Floor and connector wall of a 24 V motor controller bolted into a machine; 500 a year. Datum: floor's underside, midway between the machine's four screws, x across, y to the connectors, z up, mm.
- Machine: M4 from below, x±130, y±28.
- Fan panel: inner face y−53; M4 at x±76, z7.
- Cover: inside x±148.8, z118.8; M4 at (x0,y44.5) and each side (y,z) (−18,12), (10,12), (39.5,103).
- Power board: underside z8; M3 at x8/118, y−29/27.
- Cable clips, M4: floor (−50,17), (−38,−12); wall (−135,44), (−95.5,92).

Wall, outside at y51.5, (x,z):
- Processor board: M4 at x−35/25/135, z20/94.
- Upright ribbon sockets (−82,38), (−50,57), (−20,43): mouths 14×53/68/40, M3 ears 59.7/74.9/46.8; 80 N push on the second.
- D-subs: 9-way (106,32), 15-way (64,32).
- Display 74.5×15 (68.5,65); dial Ø13.6 (118,65); lamps Ø3 (134,46), (134,36).
- Terminal (−107,70): spigot 8×26, M3 z±19.
- Fuse holder Ø12, flats 11.1 (−134.5,100).
- Earth stud M4 (−107,14).

Floor and wall are one sheet, so there is no joint at the foot of the wall, which takes about half the plug's push. I use 5052-H32, 1.5 mm, laser-cut and bent seven times. With the wall held at floor and top lip, the 80 N gives 0.94 N·m on at least 30 mm of sheet beside the cut-outs, which is a nominal 83 MPa, about half of yield.

Six lips take the neighbours' screws: one behind the fan panel, one under the cover's top and four at the sides. The side lips stand at x ±148.55, which leaves the cover 0.25 mm a side. Slots 2 mm wide beside them let each lip fold without tearing the edge beside it.

The threads for M4 screws in lips and floor are clinch nuts in 5.4 mm holes, since the sheet is too thin to tap. The holes in the front and top lips end 1.3 mm from a bend and would pull oval, so they are drilled after bending. The fuse hole has flats to stop the holder turning. A shallow engraved triangle above the dial marks its setting.

The part in CadQuery (millimetres):

```python
"""Chassis."""

import math
import cadquery as cq

WIDTH, DEPTH, HEIGHT = 300, 110, 120
T, BEND_R = 1.5, 1.5  # chassis and fan panel
COVER_T = 1.2
COVER_PLAY = 0.25
TOP = HEIGHT - COVER_T
SIDE = WIDTH / 2 - COVER_T - COVER_PLAY
PANEL_W = 295
PANEL_Y, WALL_Y = -DEPTH / 2 + 0.5, DEPTH / 2 - 3.5  # outer faces
LIP, LIP_HOLE = 15, 7
LOW_X = (-76, 76)
TOP_Y = (PANEL_Y + LIP_HOLE, WALL_Y - LIP_HOLE)
SIDE_LIP, SIDE_HOLE = 20, 12  # on the floor and the wall
FLOOR_LIP_L, WALL_LIP_L, WALL_LIP_Z = 58, 76, 73
FLOOR_LIP_Y = (-18, 10)  # uneven, so that the cover goes on one way round only
CORNER_Z = 103
RELIEF_W, RELIEF_X = 2, SIDE - T - BEND_R - 0.5
MOUNTS = [(x, y) for x in (-130, 130) for y in (-28, 28)]
M3_CLEAR, M4_CLEAR, M3_CLINCH, M4_CLINCH = 3.4, 4.3, 4.2, 5.4
POWER_AT = (63, -1)
POWER_HOLES = [(POWER_AT[0] + x, POWER_AT[1] + y) for x in (-55, 55) for y in (-28, 28)]
CPU_HOLES = [(x, z) for x in (-35, 25, 135) for z in (20, 94)]
DIAL_AT = (118, 65)
DIAL_HOLE = 15
INDEX = [(DIAL_AT[0] + x, DIAL_AT[1] + z) for x, z in ((0, 11), (1.4, 13.5), (-1.4, 13.5))]
INDEX_DEPTH, INDEX_W = 0.3, 0.15
WINDOW_AT = (68.5, 65)
WINDOW_L = 74.5
WINDOW_H = 15
LAMPS, LAMP_HOLE = [(134, 46), (134, 36)], 4  # power, alarm
DSUB_AT = {9: (106, 32), 15: (64, 32)}  # host, teaching box
DSUB_PITCH = {9: 25, 15: 33.3}
DSUB_CUT_L, DSUB_CUT_W = {9: 19.7, 15: 28}, 11.4  # they pass the plugs' shells
JACK_CLEAR = 3.2
JACK_HOLES = [(x + k * DSUB_PITCH[ways] / 2, z) for ways, (x, z) in DSUB_AT.items() for k in (-1, 1)]
CONTACT_PITCH = 2.16
EARS = {24: 46.8, 36: 59.7, 50: 74.9}
RIBBONS = {"Motor": (36, -82, 38), "Parallel": (50, -50, 57), "Sensor": (24, -20, 43)}  # no two alike
BAIL_W = 14
TERMINAL_AT = (-107, 70)
POLE_PITCH = 9.5
SPIGOT_L = 26
SPIGOT_W = 8
TERMINAL_HOLES = [(TERMINAL_AT[0], TERMINAL_AT[1] + k * POLE_PITCH) for k in (-2, 2)]
FUSE_AT = (-134.5, 100)
FUSE_HOLE = 12.3
FUSE_FLATS = 11.3
EARTH_AT = (TERMINAL_AT[0], 14)
STUD_D = 4
CLIP_REACH = 8
WALL_CLIPS = {"inlet": (6, (-124, 44), 180), "drive": (11, (-82, 92), 180)}
FLOOR_CLIPS = {"lane": (6, (-50, 28), -90), "outlet": (8, (-38, 0), -90)}
UP = (True, True, False)


def span(ways):
    """First to last contact of a ribbon-contact socket."""
    return CONTACT_PITCH * (ways / 2 - 1)


RIBBON_HOLES = [(x, z + k * EARS[ways] / 2) for ways, x, z in RIBBONS.values() for k in (-1, 1)]


def clip_studs(clips):
    studs = []
    for d, (x, y), turn in clips.values():
        reach, angle = d / 2 + CLIP_REACH, math.radians(turn)
        studs.append((x + reach * math.cos(angle), y + reach * math.sin(angle)))
    return studs


def dee(length, width, radius):
    """Outline of a D-shaped connector shell, wide side up."""
    base = length + 2 * radius * (math.tan(math.radians(50)) - 1)
    return cq.Sketch().trapezoid(base, width, 80, angle=180).vertices().fillet(radius)


def rounded(length, width, radius):
    return cq.Sketch().rect(length, width).vertices().fillet(radius)


def wall_openings():
    wall = cq.Workplane("XZ", origin=(0, WALL_Y, 0))
    openings = wall
    for places, d in ((CPU_HOLES, M4_CLEAR), ([DIAL_AT], DIAL_HOLE), (LAMPS, LAMP_HOLE), (RIBBON_HOLES, M3_CLEAR),
                      (TERMINAL_HOLES, M3_CLINCH), ([EARTH_AT, *clip_studs(WALL_CLIPS)], STUD_D),
                      (JACK_HOLES, JACK_CLEAR)):
        openings = openings.pushPoints(places).circle(d / 2).extrude(T)
    openings = openings.moveTo(*WINDOW_AT).rect(WINDOW_L, WINDOW_H).extrude(T)

    outlines = [(dee(DSUB_CUT_L[ways], DSUB_CUT_W, 3.4), place) for ways, place in DSUB_AT.items()]
    outlines += [(rounded(BAIL_W, span(ways) + 16, 1), (x, z)) for ways, x, z in RIBBONS.values()]
    outlines.append((rounded(SPIGOT_W + 1, SPIGOT_L + 1, 1), TERMINAL_AT))
    for outline, (x, z) in outlines:
        openings = openings.union(wall.placeSketch(outline.moved(cq.Location(cq.Vector(x, z, 0)))).extrude(T))

    keyed = (
        wall.moveTo(*FUSE_AT).circle(FUSE_HOLE / 2).extrude(T)
        .intersect(wall.moveTo(*FUSE_AT).rect(FUSE_FLATS, FUSE_HOLE).extrude(T))
    )
    return openings.union(keyed)


def floor_openings():
    return (
        cq.Workplane("XY")
        .pushPoints(MOUNTS).circle(M4_CLINCH / 2).extrude(T)
        .pushPoints(POWER_HOLES).circle(M3_CLINCH / 2).extrude(T)
        .pushPoints(clip_studs(FLOOR_CLIPS)).circle(STUD_D / 2).extrude(T)
    )


def channel(length, lip):
    """A strip across the case, on z = 0, with a lip folded up at each end."""
    inside = (
        cq.Workplane("XY", origin=(0, 0, T))
        .box(2 * (SIDE - T), length, lip, centered=UP)
        .edges("|Y and <Z").fillet(BEND_R)
    )
    return (
        cq.Workplane("XY")
        .box(2 * SIDE, length, lip, centered=UP)
        .edges("|Y and <Z").fillet(BEND_R + T)
        .cut(inside)
    )


LIP_HOLES = [*[(y, SIDE_HOLE) for y in FLOOR_LIP_Y], (WALL_Y - SIDE_HOLE, CORNER_Z)]

# floor, wall and their lips: a folded tube, open at the top and back
back = PANEL_Y + T
middle = (back + WALL_Y) / 2
inside = (
    cq.Workplane("XY", origin=(0, middle, T))
    .box(PANEL_W, WALL_Y - back - 2 * T, TOP - 2 * T, centered=UP)
    .edges("|X").fillet(BEND_R)
)
opening = cq.Workplane("XY", origin=(0, WALL_Y - LIP - DEPTH / 2, LIP)).box(WIDTH, DEPTH, HEIGHT, centered=UP)
chassis = (
    cq.Workplane("XY", origin=(0, middle, 0))
    .box(PANEL_W, WALL_Y - back, TOP, centered=UP)
    .edges("|X").fillet(BEND_R + T)
    .cut(inside)
    .cut(opening)
)

# side lips, with relief slots on both sides
for place, length in (
    (cq.Workplane("XY"), FLOOR_LIP_L),
    (cq.Workplane("XZ", origin=(0, WALL_Y, WALL_LIP_Z)), WALL_LIP_L),
):
    strip = channel(length, SIDE_LIP).val().moved(cq.Location(place.plane))
    slots = (
        place.rarray(WIDTH, length + RELIEF_W, 2, 2)
        .slot2D(WIDTH - 2 * RELIEF_X + RELIEF_W, RELIEF_W)
        .extrude(T)
    )
    chassis = (
        chassis.cut(place.box(WIDTH, length, T, centered=UP))
        .union(cq.Workplane(obj=strip))
        .cut(slots)
    )

chassis = chassis.cut(wall_openings())

# the dial's solid index is engraved in outline
index = cq.Workplane("XZ", origin=(0, WALL_Y, 0))
mark = (
    index.polyline(INDEX).close().offset2D(INDEX_W / 2).extrude(INDEX_DEPTH)
    .cut(index.polyline(INDEX).close().offset2D(-INDEX_W / 2).extrude(INDEX_DEPTH))
)
chassis = chassis.cut(mark).cut(floor_openings())

# clinch nuts in the top, side and low lips
top_nut = cq.Workplane("XY", origin=(0, TOP_Y[1], TOP - T)).circle(M4_CLINCH / 2).extrude(T)
side_nuts = cq.Workplane("YZ").pushPoints(LIP_HOLES).circle(M4_CLINCH / 2).extrude(WIDTH / 2, both=True)
low_nuts = (
    cq.Workplane("XZ", origin=(0, PANEL_Y + 2 * T, 0))
    .pushPoints([(x, LIP_HOLE) for x in LOW_X])
    .circle(M4_CLINCH / 2)
    .extrude(T)
)
chassis = chassis.cut(top_nut).cut(side_nuts).cut(low_nuts)

result = chassis
```
